At the stern of a field robot's welded hull, a frame must close the gap between two side walls 347.3 mm apart, back a removable control panel and hold the deck's rear edge; ten a year, in rain and mud. Measured forward from the centre line of the mast's bellows (the mast's own tubes stand 6.4 mm behind it) and up from the ground, its outer line runs through (-536, 65), (-536, 194) and (-403, 310), and each wall has a 30.4 mm slot at height 130. The panel, 1.9 mm thick, needs M4 threads at 16 mm down its slope (±65 and ±165 across), 157 mm down (±165), and on the upright face at height 82 (±52 and ±165); its controls reach through within 115 mm of the centre, 33 to 155 mm down the slope, and hands must reach the fuses behind the upright face. The deck needs M5 threads at ±158 and M6 at ±114, all at -370.

One strip can be stern, panel seat and deck lip together. It is laser cut from 3.04 mm S235 and bent twice, by 49° and 41°, then welded in and coated with the hull.

- The lip runs forward to -352, which leaves 18 mm beyond the deck's screw line.
- A 290 × 130 mm opening in the slope, from 28 to 158 mm down, clears all controls and their lock rings. A second, 290 × 74 mm, gives access through the upright face. Both have 10 mm corners.
- About 29 mm of sheet remains at each side as a rim for the panel.
- Threads are self-clinching nuts in plain round holes, since 3 mm of sheet holds few turns of an M6 thread.
- A tab on each edge enters the side wall's slot and sets the frame's height for welding.

CAD program (CadQuery, mm):

```python
"""Rear frame."""

import math
import cadquery as cq

GAUGE_14 = 1.9
GAUGE_11 = 3.04
PLATE_6 = 6.35
CLINCH = {4: (5.4, 7.9, 2), 5: (6.4, 8.7, 2), 6: (8.7, 11, 4), 8: (10.5, 12.7, 5.5)}  # self-clinching nuts: hole, body, height
HULL_X = 180
HULL_Z = 65
DECK_Z = 312
HULL_IN = HULL_X - PLATE_6
HULL_TOP = DECK_Z - GAUGE_14
REAR_Y = -538
KNEE_Z = 195
PANEL_SLOPE = 41
PANEL_LENGTH = 177
LIP_Y = (-352, 205)
DECK_SCREWS = [(x, y) for x in (-158, 158) for y in (-370, 228)]
RAIL_X = 114
RAIL_BOLTS = (-370, 228)
PANEL_SCREWS = [(x, 16) for x in (-165, -65, 65, 165)] + [(x, 157) for x in (-165, 165)]  # across, down the slope
APRON_SCREWS = [(x, 82) for x in (-165, -52, 52, 165)]  # across, height
HULL_TAB = 30
APRON_TAB = 130

SLOPE = cq.Vector(0, math.cos(math.radians(PANEL_SLOPE)), math.sin(math.radians(PANEL_SLOPE)))
PANEL_TOP = cq.Vector(0, REAR_Y, KNEE_Z) + SLOPE * PANEL_LENGTH
PANEL = cq.Plane(PANEL_TOP, (1, 0, 0), cq.Vector(1, 0, 0).cross(SLOPE))  # outer face of the control slope
APRON = cq.Plane((0, REAR_Y, 0), (1, 0, 0), (0, -1, 0))
KNEE_MITRE = math.tan(math.radians(45 - PANEL_SLOPE / 2))
TOP_MITRE = math.tan(math.radians(PANEL_SLOPE / 2))
FRAME_KNEE = (REAR_Y + GAUGE_14, KNEE_Z - GAUGE_14 * KNEE_MITRE)
STERN = [(FRAME_KNEE[0], HULL_Z), FRAME_KNEE, (FRAME_KNEE[0] + (HULL_TOP - FRAME_KNEE[1]) * SLOPE.y / SLOPE.z, HULL_TOP)]
RAIL_HOLES = [(x, y) for x in (-RAIL_X, RAIL_X) for y in RAIL_BOLTS]


def down_slope(points):
    return [(x, -s) for x, s in points]


def window(plane, width, low, high):
    """Cutter for an opening with rounded corners."""
    return (
        cq.Workplane(plane)
        .center(0, (low + high) / 2)
        .rect(width, high - low)
        .extrude(-6)
        .edges(cq.selectors.ParallelDirSelector(plane.zDir))
        .fillet(10)
    )


def bores(plane, d, points, depth):
    return cq.Workplane(plane).pushPoints(points).circle(d / 2).extrude(-depth)


def make_rear_frame():
    # bent sheet: outer corners, then the inner ones
    inner_knee = (STERN[1][0] + GAUGE_11, STERN[1][1] - GAUGE_11 * KNEE_MITRE)
    inner_top = (STERN[2][0] + GAUGE_11 * TOP_MITRE, HULL_TOP - GAUGE_11)
    frame = (
        cq.Workplane("YZ")
        .polyline([
            *STERN,
            (LIP_Y[0], HULL_TOP),
            (LIP_Y[0], HULL_TOP - GAUGE_11),
            inner_top,
            inner_knee,
            (STERN[0][0] + GAUGE_11, HULL_Z),
        ])
        .close()
        .extrude(HULL_IN, both=True)
    )
    for corner, radius in (
        (STERN[1], 2 * GAUGE_11),
        (STERN[2], 2 * GAUGE_11),
        (inner_knee, GAUGE_11),
        (inner_top, GAUGE_11),
    ):
        frame = frame.edges("|X").edges(cq.selectors.NearestToPointSelector((0, *corner))).fillet(radius)

    # tabs into the hull sides
    tabs = cq.Workplane(origin=(0, FRAME_KNEE[0] + GAUGE_11 / 2, APRON_TAB)).box(2 * HULL_X, GAUGE_11, HULL_TAB)
    frame = frame.union(tabs)

    # openings
    frame = frame.cut(window(PANEL, 290, -158, -28)).cut(window(APRON, 290, 98, 172))

    # clinch nut holes
    deck = cq.Plane((0, 0, HULL_TOP), (1, 0, 0), (0, 0, 1))
    return (
        frame
        .cut(bores(PANEL, CLINCH[4][0], down_slope(PANEL_SCREWS), 6))
        .cut(bores(APRON, CLINCH[4][0], APRON_SCREWS, 6))
        .cut(bores(deck, CLINCH[5][0], DECK_SCREWS[::2], GAUGE_11))
        .cut(bores(deck, CLINCH[6][0], RAIL_HOLES[::2], GAUGE_11))
    )


result = make_rear_frame()
```
